Lower housing of a drone's slide-in lithium battery, whose rear end forms the craft's tail. Datum in mm: x and y (rearward) from the craft's middle, z from the ground.

1. Two pouch cells, 29 x 60 x 6.8, stacked, centred at (−0.75, 13.8); allow 1 for swelling.
2. A lid closes it at z = 24.2 for good.
3. It slides nose first into a tunnel 33.6 wide over a floor at z = 8.2; the nose stops at y = −21.5.
4. The craft's body ends at y = 48 at z = 25.5; from there down its end leans 3 degrees rearward, to y = 48.9 at z = 8.5. Behind that, continue its skin to a round tail at y = 68.6.
5. Charger board: underside z = 14, 1 thick, 2.1 holes at (±11.9, 57).
6. Micro-USB plug from the rear at z = 16.3: overmould 10.6 x 8.5, shell 6.85 x 1.8. Nothing else may get in.
7. Front connector, 14 wide, from z = 16.2; grooves in its sides, 1.05 deep, take the front wall.
8. Latch buttons on the lid move inward at y = 52; stop them at x = ±16.2.
9. Fingers must be able to draw it out. 60,000 a year.

Lithium cells call for a flame-retardant housing, so I choose PC-ABS V0, moulded with 1 mm walls. With its underside at z = 8.5, the cells end 1.1 mm below the lid, which gives them room to swell.

The nose has chamfers at 30 degrees on its front corners and lower edge, to find the tunnel. The body is 33 mm wide at the top, 0.3 clear on each side. Under the tail an 18 mm wide dish takes a fingertip for pulling.

The charging recess is 11.2 x 9.1 mm for the overmould. Its 0.9 mm floor has a slot of only 7.6 x 2.8 mm for the metal shell, and inner walls box the recess off from the cells. One slide in the mould forms recess and slot.

Two bosses with 1.8 mm pins locate the charger board. Notches in the upper edge clear the connector and the latch buttons, with a wall behind each button as its stop. The stop wall alone ends at y = 55.4, about 4 mm short of the skin beside it, and would let water or a thin wire pass round the button to the charger board and the cells' leads. So a 1 mm wall from y = 54.7 to 55.7 joins each stop wall to the skin, from the floor up to the lid. I ask the lid's designer to run its weld ridge, 0.6 wide and 0.3 high, along the tops of these walls and of the stop walls too, or water could still creep in under the lid.

CAD program (CadQuery, mm):

```python
"""Battery case."""

import math
import cadquery as cq

PARTING = 25.5                  # where the shells meet
DRAFT = 1
SEAM_GAP = 0.15
TAIL_JOINT, TAIL_LEAN = 48, 3   # the lower shell ends and the battery's grip begins
BELLY = [(-69, 19.6, (19.0, 22.0), (16.2, 14.6), (14.4, 14.2), 13.6, 0),
         (-58, 20.9, (20.3, 20.0), (17.6, 12.3), (14.6, 11.9), 11.3, 0),
         (-43, 22.3, (21.9, 15.5), (20.0, 8.6), (14.6, 8.3), 8.0, 0),
         (-27, 22.5, (22.2, 13.0), (20.8, 7.4), (14.5, 7.2), 7.0, 0),
         (-12, 22.5, (22.2, 13.0), (20.8, 7.3), (14.5, 7.1), 7.0, 0),
         (3, 22.5, (22.2, 13.0), (20.8, 7.3), (14.5, 7.1), 7.0, 0),
         (19, 22.5, (22.2, 13.0), (20.8, 7.3), (14.5, 7.1), 7.0, 0),
         (33, 22.5, (22.2, 13.0), (20.8, 7.3), (14.5, 7.1), 7.0, 0),
         (46, 22.4, (22.1, 13.0), (20.7, 7.3), (14.5, 7.1), 7.0, 0),
         (58, 21.2, (20.9, 14.0), (19.4, 8.3), (13.5, 8.1), 7.9, 0),
         (71, 18.5, (18.2, 16.5), (16.6, 11.8), (12.0, 11.5), 11.2, 0)]
TAIL = [(23.5, 46), (19.1, 59.8), (12.8, 65.2), (0, 68.6)]       # plan of the tail, side to centre
TAIL_ROUND = [(0, 0.25), (6, 0.5), (10, 1.1), (13, 2.6), (16, 6), (19, 11)]   # distance from the parting, set-back
BOSS = 3.6
PACK_X, PACK_FRONT, PACK_Z, PACK_WALL, PACK_CORNER = 16.5, -21.5, (8.5, 25.2), 1.0, 2.2
PACK_NOSE, PACK_LEAD_IN = (1.8, 0.8), 30          # chamfers on the front corners and the front lower edge, and their angle
PACK_DISH = (18, 51, 57, 10.8)                    # a finger hooks in under the tail: width, from, to, top
SOCKET = (14, 8)
SOCKET_Z = 16.2
PACK_BOARD_Z, PACK_PINS, PACK_PIN_D = 14, (11.9, 57), 1.8
USB_WINDOW, USB_Z = (11.2, 9.1), 16.3             # takes the largest micro-USB B overmould, 10.6 x 8.5
USB_FLOOR, USB_FLOOR_T = 65.85, 0.9               # shuts the cells in, between the socket's mouth and the overmould
USB_SLOT = (7.6, 2.8)                             # passes the shell of a micro-USB B plug, 6.85 x 1.8
LATCH_H = 6
LATCH_STOP = 16.2
TAB_Y = 52.2
TAB_W = 3.4


def tan(degrees):
    return math.tan(math.radians(degrees))


def block(x0, x1, y0, y1, z0, z1):
    return cq.Workplane("XY").box(x1 - x0, y1 - y0, z1 - z0, centered=False).translate((x0, y0, z0))


def post(x, y, free, root, d, draft=0.5):
    """A round boss, pin or cored hole along z: d across at its free end, wider toward its root."""
    long = abs(root - free)
    cone = cq.Solid.makeCone(d / 2, d / 2 + long * tan(draft), long, cq.Vector(x, y, free), cq.Vector(0, 0, root - free))
    return cq.Workplane(obj=cone)


def rib(x0, x1, y0, y1, free, root, draft=0.6):
    """A rib, pad or cored slot along z with these sizes at its free end, wider toward its root."""
    long = abs(root - free)
    grow = long * tan(draft)
    wedge = cq.Workplane("XY").wedge(x1 - x0, long, y1 - y0, -grow, -grow, x1 - x0 + grow, y1 - y0 + grow, centered=False)
    if root > free:
        return wedge.rotate((0, 0, 0), (1, 0, 0), 90).translate((x0, y1, free))
    return wedge.rotate((0, 0, 0), (1, 0, 0), -90).translate((x0, y0, free))


def inset(points, by):
    """An open polygon moved to its left."""
    ways = [(cq.Vector(b) - cq.Vector(a)).normalized() for a, b in zip(points, points[1:])]
    lefts = [cq.Vector(-w.y, w.x) for w in (ways[0], *ways, ways[-1])]
    moved = [cq.Vector(p) + (m + n) * (by / (1 + m.dot(n))) for p, m, n in zip(points, lefts, lefts[1:])]
    return [(p.x, p.y) for p in moved]


def both_sides(half):
    """A half outline that ends on the centre line, with its mirror image."""
    return [*half, *((-x, y) for x, y in half[-2::-1])]


def arch(points, cuts, y, wall):
    """A closed section: Bezier spans through a control polygon (across, depth from the parting), on a skirt that runs past the parting."""
    skirt = -0.6 - 0.5 * wall
    points = [(points[0][0], skirt), *points[1:-1], (points[-1][0], skirt)]
    spots = [cq.Vector(x, y, PARTING - h) for x, h in points]
    spans = [cq.Edge.makeBezier(spots[a:b + 1]) for a, b in zip(cuts, cuts[1:])]
    return cq.Wire.assembleEdges([*spans, cq.Edge.makeLine(spots[-1], spots[0])])


def fuselage(wall=0.0):
    """The belly, or what lies so far under its skin."""
    sections = []
    for y, half, flank, shoulder, crease, centre, ridge in BELLY:
        side = [(half, PARTING), flank, shoulder, crease, (crease[0] / 2, centre - ridge), (0, centre)]
        points = inset(both_sides([(x, abs(z - PARTING)) for x, z in side]), wall)
        sections.append(arch(points, (0, 3, 5, 7, 10), y, wall))
    return cq.Workplane(obj=cq.Solid.makeLoft(sections))


def tail(wall=0.0):
    """What the tail's round end leaves of the fuselage."""
    sections = []
    for rise, back in [(-2, 0), *TAIL_ROUND[1:]]:
        z, by = PARTING - rise, back + wall * (1 + back / 8)
        plan = both_sides([(x - wall * (x / TAIL[0][0]) ** 2, y) for x, y in TAIL])
        points = [cq.Vector(x, y - by * (1 - (x / TAIL[0][0]) ** 2 / 2), z) for x, y in plan]
        corners = [points[-1], cq.Vector(-30, 40, z), cq.Vector(-30, -80, z), cq.Vector(30, -80, z), cq.Vector(30, 40, z), points[0]]
        sections.append(cq.Wire.assembleEdges([cq.Edge.makeSpline(points, parameters=[0, 14, 22, 35, 48, 56, 70]),
                                               *(cq.Edge.makeLine(p, q) for p, q in zip(corners, corners[1:]))]))
    return cq.Workplane(obj=cq.Solid.makeLoft(sections))


def left_and_right(shape):
    return shape.mirror("YZ", union=True)


UNDER = 4
LID_Z = PACK_Z[1] - PACK_WALL
GRIP_Y = TAIL_JOINT + SEAM_GAP
LATCH_Z, LATCH_END = PACK_Z[1] - LATCH_H, TAB_Y + TAB_W / 2


def pack_box(inside, top, rear):
    """The part of the cartridge that slides in the bay."""
    x, bottom = PACK_X - inside - (PACK_Z[1] - PACK_Z[0]) * tan(DRAFT), PACK_Z[0] + inside
    box = (
        rib(-x, x, PACK_FRONT + 0.3 + inside, rear, bottom, top, draft=DRAFT)
        .edges("|Y and <Z")
        .fillet(PACK_CORNER - inside)
    )
    # the nose is chamfered, to find the bay
    corner, edge = PACK_NOSE
    side = (
        rib(-inside, 6, -4, 10, PARTING, UNDER, draft=DRAFT)
        .rotate((0, 0, 0), (0, 0, 1), -PACK_LEAD_IN)
        .translate((PACK_X - corner, PACK_FRONT, 0))
    )
    chin = (
        block(-20, 20, -4, 6, -4, inside)
        .rotate((0, 0, 0), (1, 0, 0), -PACK_LEAD_IN)
        .translate((0, PACK_FRONT, PACK_Z[0] + edge))
    )
    return box.cut(left_and_right(side)).cut(chin)


def pack_dish(wall=0.0):
    wide, front, rear, top = PACK_DISH
    return rib(-wide / 2 - wall, wide / 2 + wall, front - wall, rear + wall, top + wall, UNDER, draft=3)


def pack_body(inside=0.0):
    """The cartridge with the grip that completes the tail, or what lies so far within it."""
    top = PACK_Z[1] + inside / 10
    front = GRIP_Y + (PARTING - UNDER) * tan(TAIL_LEAN) + 1.1 * inside
    return (
        fuselage(1.1 * inside)
        .intersect(tail(1.1 * inside))
        .intersect(rib(-30, 30, front, 80, UNDER, top, draft=TAIL_LEAN))
        .union(pack_box(inside, top, GRIP_Y + 1.4 + 1.1 * inside))
        .cut(pack_dish(inside))
    )


def usb_opening(y, size):
    """A rounded opening that widens from y toward the rear."""
    wide, high = size
    outline = cq.Sketch().rect(high, wide).vertices().fillet(0.8)
    return cq.Workplane("ZX", origin=(0, y, USB_Z)).placeSketch(outline).extrude(25, taper=-1)


def usb_well():
    """Floor, roof and sides of the recess for the plug, inside the case."""
    x, top = USB_WINDOW[0] / 2 + PACK_WALL, USB_Z + USB_WINDOW[1] / 2 + PACK_WALL
    return rib(-x, x, USB_FLOOR - USB_FLOOR_T, 80, top, UNDER)


def make_battery_case():
    boss = post(*PACK_PINS, PACK_BOARD_Z, UNDER, BOSS)
    pin = post(*PACK_PINS, PACK_BOARD_Z + 3, PACK_BOARD_Z - 1, PACK_PIN_D)
    stop = rib(LATCH_STOP - 1.3, LATCH_STOP + 0.1, GRIP_Y - 1.5, LATCH_END + 1.5, PARTING, UNDER)       # behind each button
    closure = rib(LATCH_STOP - 1, 23, LATCH_END + 0.8, LATCH_END + 1.8, PARTING, UNDER)     # from the stop to the skin, shuts the notch off from the cells
    cavity = pack_body(PACK_WALL)
    for shape in (boss, pin, stop, closure):
        cavity = cavity.cut(left_and_right(shape))
    cavity = cavity.cut(usb_well())

    # open to the lid: for the latches' buttons and the socket
    button = rib(LATCH_STOP, 23, GRIP_Y - 0.1, LATCH_END + 0.4, LATCH_Z - 0.3, PARTING, draft=3)
    socket = rib(-SOCKET[0] / 2 + 1, SOCKET[0] / 2 - 1, PACK_FRONT - 1, PACK_FRONT + 2, SOCKET_Z, PARTING, draft=3)

    return (
        pack_body()
        .intersect(block(-40, 40, -40, 90, UNDER, LID_Z))
        .cut(cavity)
        # a recess for the plug's overmould, and a slot through its floor for the plug's shell
        .cut(usb_opening(USB_FLOOR, USB_WINDOW))
        .cut(usb_opening(USB_FLOOR - USB_FLOOR_T - 0.5, USB_SLOT))
        .cut(left_and_right(button))
        .cut(socket)
    )


result = make_battery_case()
```
